This is the last wheel of a micro servo: it turns the control horn and tells the sensor where the horn is. Heights are from the case joint, on the output axis.

- Driving pinion, glass-filled nylon: 7 teeth, module 0.35, 25 degrees, shift +0.25, 4.2 mm away, from 2.80 to 6.45. Ratio 17 : 7.
- Below: a free gear's hub, 2.18 dia, top at 3.01. It takes axial push.
- Sensor shaft: 1.1 dia, tip at 6.20; the last 1.8 mm is a D, 0.8 across the flat. At mid travel the flat faces away from the pinion.
- Roof: from 7.00 to 7.60, bore 4.04.
- Stop ribs: radius 2.35 to 3.8, from 6.45 up, near faces 116.2 degrees either side of the direction away from the pinion. Contact is wanted at ±95 degrees.
- Horn: 20 V teeth, 3.9 over the tips, axial screw. Stay below 12.

Loads are 59 mN m at stall and a 30 N push. Quantity: 500,000 a year.

Wheel, journal, spline and stop are one moulding, so no joint between them can add play. Acetal slides well in the roof and against the nylon pinion.

The 17 teeth are 3.3 mm wide, because stall puts 59 / 2.975 = 20 N on them. A 4.0 mm journal runs in the roof, under it a 4.5 mm shoulder takes upward thrust, and above it the spline ends at 10.5.

Contact at 95 degrees against ribs at 116.2 asks for a tab 42.4 degrees wide. That is exactly two tooth pitches, so it fills two gaps on the side that never meets the pinion.

The D socket is 0.05 mm tight, so the sensor follows without lost motion, and a cone leads the flat in. It runs 0.3 mm past the shaft's tip, so the shaft never bottoms. A 0.6 mm web parts it from the 1.2 mm horn-screw hole. The gate sits in a well on the underside, outside the hub's contact face.

CAD program (CadQuery, mm):

```python
"""Output gear. Z = 0 is the underside of its teeth."""

import math
import cadquery as cq

GEAR_WALL = 0.6
ROOF_Z = 7.6
PILOT_PLAY = 0.02  # on the diameter, where a pilot sets the centres of gears
CLEAR = 0.1  # between faces that must not bear on each other
LEAD_IN, FINE_LEAD_IN = 0.1, 0.05  # chamfers of small bores and pins
FLOOR_Z = -1.15
UNDER_ROOF_Z = ROOF_Z - GEAR_WALL
WORKING_DEPTH, TIP_CLEARANCE, ROOT_ROUND, BACKLASH = 1.9, 0.15, 0.45, 0.05  # in modules


class GearPair:
    def __init__(self, module, pinion, wheel, shift, addendum, backlash=BACKLASH, tip_clearance=TIP_CLEARANCE):
        self.module, self.pinion, self.wheel = module, pinion, wheel
        self.shift, self.addendum = shift, addendum
        self.backlash, self.tip_clearance = backlash, tip_clearance


MESH_1 = GearPair(0.2, 8, 27, 0.3, 0.9, backlash=0.2, tip_clearance=0.25)
MESH_2 = GearPair(0.2, 9, 32, 0.35, 0.85)
MESH_3 = GearPair(0.2, 9, 33, 0.35, 0.85)
MESH_4 = GearPair(0.3, 9, 19, 0.3, 0.95)
MESH_5 = GearPair(0.35, 7, 17, 0.25, 0.95)
PRESSURE_ANGLE = 25
SECOND_FACE, FAST_FACE, SLOW_FACE, OUTPUT_FACE = 0.65, 1.25, 1.4, 3.3
WHEEL_GAP = 0.25
FLOOR_GAP = 0.15
END_PLAY = 0.04
LEVEL_1 = FLOOR_Z + FLOOR_GAP  # undersides of the four levels of wheels
LEVEL_2 = LEVEL_1 + SECOND_FACE + WHEEL_GAP
LEVEL_3 = LEVEL_2 + FAST_FACE + WHEEL_GAP
LEVEL_4 = LEVEL_3 + SLOW_FACE + WHEEL_GAP
GATE_WELL_D, GATE_WELL_DEPTH, SHALLOW_WELL_DEPTH = 0.9, 0.5, 0.2
COLLAR_D, FLOOR_COLLAR_D = 1.8, 1.4
THRUST_PAD_R = 1.1
THRUST_PAD_W = 0.7


def centres(mesh):
    return mesh.module * (mesh.pinion + mesh.wheel) / 2


def wheel_tip_r(mesh):
    return mesh.module * (mesh.wheel / 2 - mesh.shift + WORKING_DEPTH - mesh.addendum)


def pinion_root_r(mesh):
    return centres(mesh) - wheel_tip_r(mesh) - mesh.module * mesh.tip_clearance


def gate_well(mesh):
    """X and depth of the gate's well in the flat face of that mesh's wheel; it lies just outside the thrust face."""
    thrust_r = {
        MESH_1: COLLAR_D / 2,
        MESH_2: FLOOR_COLLAR_D / 2,
        MESH_3: THRUST_PAD_R + THRUST_PAD_W,
        MESH_4: pinion_root_r(MESH_3),
        MESH_5: pinion_root_r(MESH_4),
    }[mesh]
    return -(thrust_r + CLEAR + GATE_WELL_D / 2), SHALLOW_WELL_DEPTH if mesh == MESH_2 else GATE_WELL_DEPTH


SPLINE_D, SPLINE_LEAD_IN, TIP_Z, HORN_SCREW_HOLE, JOURNAL_D = 3.9, 0.15, 10.5, 1.2, 4.0
SPLINE_TEETH, SPLINE_DEPTH, SERRATION_LAND, HORN_SCREW_DEPTH = 20, 0.25, 0.15, 3.4  # the land in pitches
SHOULDER_D = 4.5
SOCKET_GRIP, SOCKET_SPARE = 0.05, 0.3  # on the potentiometer's D end, and beyond its tip and its step
TAB_R = 3.4
TAB_ARC = 2 * 360 / MESH_5.wheel
POT_SHAFT_D, POT_SHAFT_TOP, POT_FLAT, POT_FLAT_L = 1.1, 6.2, 0.8, 1.8  # across the flat, which faces away from the pinion at the middle of the track


def sector(r0, r1, middle, arc):
    """Part of a ring round the origin."""
    start, mid, end = (math.radians(middle + side * arc / 2) for side in (-1, 0, 1))
    return (
        cq.Workplane("XY")
        .moveTo(*polar(r0, start))
        .lineTo(*polar(r1, start))
        .threePointArc(polar(r1, mid), polar(r1, end))
        .lineTo(*polar(r0, end))
        .threePointArc(polar(r0, mid), polar(r0, start))
        .close()
    )


def polar(r, angle):
    return r * math.cos(angle), r * math.sin(angle)


def gear_outline(mesh, teeth, shift, addendum, thinning, phase):
    """Involute teeth with round roots; the first stands phase pitches from +X."""
    module, alpha, pitch = mesh.module, math.radians(PRESSURE_ANGLE), math.tau / teeth
    r_pitch = module * teeth / 2
    r_base, r_tip = r_pitch * math.cos(alpha), r_pitch + module * (shift + addendum)
    r_root = r_tip - module * (WORKING_DEPTH + mesh.tip_clearance)
    half_at_base = (math.pi / 2 + 2 * shift * math.tan(alpha) - thinning) / teeth + math.tan(alpha) - alpha
    r_foot = r_root + ROOT_ROUND * module
    first, last = (math.sqrt(max(r / r_base, 1) ** 2 - 1) for r in (r_foot, r_tip))
    rolls = [first + (last - first) * k / 4 for k in range(5)]
    flank = [(r_base * math.hypot(1, roll), half_at_base - roll + math.atan(roll)) for roll in rolls]
    if r_foot < r_base:
        flank[0] = (r_foot, half_at_base)
    outline = cq.Workplane("XY").moveTo(*polar(flank[0][0], phase * pitch - flank[0][1]))
    for k in range(teeth):
        middle = (k + phase) * pitch
        rising = [polar(r, middle - half) for r, half in flank]
        falling = [polar(r, middle + half) for r, half in reversed(flank)]
        outline = (
            outline.spline(rising[1:], includeCurrent=True)
            .threePointArc(polar(r_tip, middle), falling[0])
            .spline(falling[1:], includeCurrent=True)
            .threePointArc(polar(r_root, middle + pitch / 2), polar(flank[0][0], middle + pitch - flank[0][1]))
        )
    return outline.close()


def wheel_outline(mesh):
    """A gap points along +X."""
    return gear_outline(mesh, mesh.wheel, -mesh.shift, WORKING_DEPTH - mesh.addendum, mesh.backlash - BACKLASH / 2, 0.5)


def serrated_outline(diameter, teeth, depth):
    """V teeth with a narrow land at crest and root."""
    pitch, r_crest, r_root = math.tau / teeth, diameter / 2, diameter / 2 - depth
    lands = [
        [polar(r, (middle + side * SERRATION_LAND / 2) * pitch) for side in (-1, 0, 1)]
        for k in range(teeth)
        for r, middle in ((r_crest, k), (r_root, k + 0.5))
    ]
    outline = cq.Workplane("XY").moveTo(*lands[0][0])
    for land, after in zip(lands, lands[1:] + lands[:1]):
        outline = outline.threePointArc(land[1], land[2]).lineTo(*after[0])
    return outline.close()


def flatted_outline(grip=0.0):
    """The potentiometer's D end, or a socket that grips it; the flat faces -X."""
    r, flat_x = (POT_SHAFT_D - grip) / 2, (POT_SHAFT_D + grip) / 2 - POT_FLAT
    half_flat = math.sqrt(r**2 - flat_x**2)
    return cq.Workplane("XY").moveTo(flat_x, -half_flat).threePointArc((r, 0), (flat_x, half_flat)).close()


shoulder_z, spline_z, tip_z = UNDER_ROOF_Z - END_PLAY - LEVEL_4, ROOF_Z + CLEAR - LEVEL_4, TIP_Z - LEVEL_4

# the spline takes the 3.9 horn of the sub-micro class: 20 V teeth, 3.9 over their tips
envelope = (
    cq.Workplane("XY")
    .circle(SHOULDER_D / 2)
    .extrude(tip_z)
    .faces(">Z")
    .chamfer((SHOULDER_D - SPLINE_D) / 2 + SPLINE_LEAD_IN)
)
gear = (
    serrated_outline(SPLINE_D, SPLINE_TEETH, SPLINE_DEPTH)
    .extrude(tip_z - spline_z)
    .translate((0, 0, spline_z))
    .intersect(envelope)
    .union(cq.Workplane("XY").circle(JOURNAL_D / 2).extrude(spline_z))
)
gear = gear.faces(">Z").workplane().hole(HORN_SCREW_HOLE, HORN_SCREW_DEPTH)
gear = gear.faces(">Z").edges(cq.selectors.RadiusNthSelector(0)).chamfer(LEAD_IN)

# wheel, thrust shoulder and stop tab
gear = (
    gear.union(wheel_outline(MESH_5).extrude(OUTPUT_FACE))
    .union(cq.Workplane("XY").circle(SHOULDER_D / 2).extrude(shoulder_z))
    .union(sector(JOURNAL_D / 2, TAB_R, 180, TAB_ARC).extrude(shoulder_z))
)
well_x, well_depth = gate_well(MESH_5)
gear = gear.cut(cq.Workplane("XY").center(well_x, 0).circle(GATE_WELL_D / 2).extrude(well_depth))

# the socket's flat faces the tab, so the middle of the track lies midway between the stops; the shaft never bottoms in it
socket_l, socket_r = POT_SHAFT_TOP + SOCKET_SPARE - LEVEL_4, (POT_SHAFT_D + PILOT_PLAY) / 2
round_l = socket_l - POT_FLAT_L
bore = (
    cq.Workplane("XZ")
    .polyline(
        [
            (0, 0),
            (socket_r + FINE_LEAD_IN, 0),
            (socket_r, FINE_LEAD_IN),
            (socket_r, round_l),
            (0, round_l + socket_r),  # leads the flat in
        ]
    )
    .close()
    .revolve(360, (0, 0), (0, 1))
)
gear = gear.cut(flatted_outline(SOCKET_GRIP).extrude(socket_l)).cut(bore)

result = gear
```
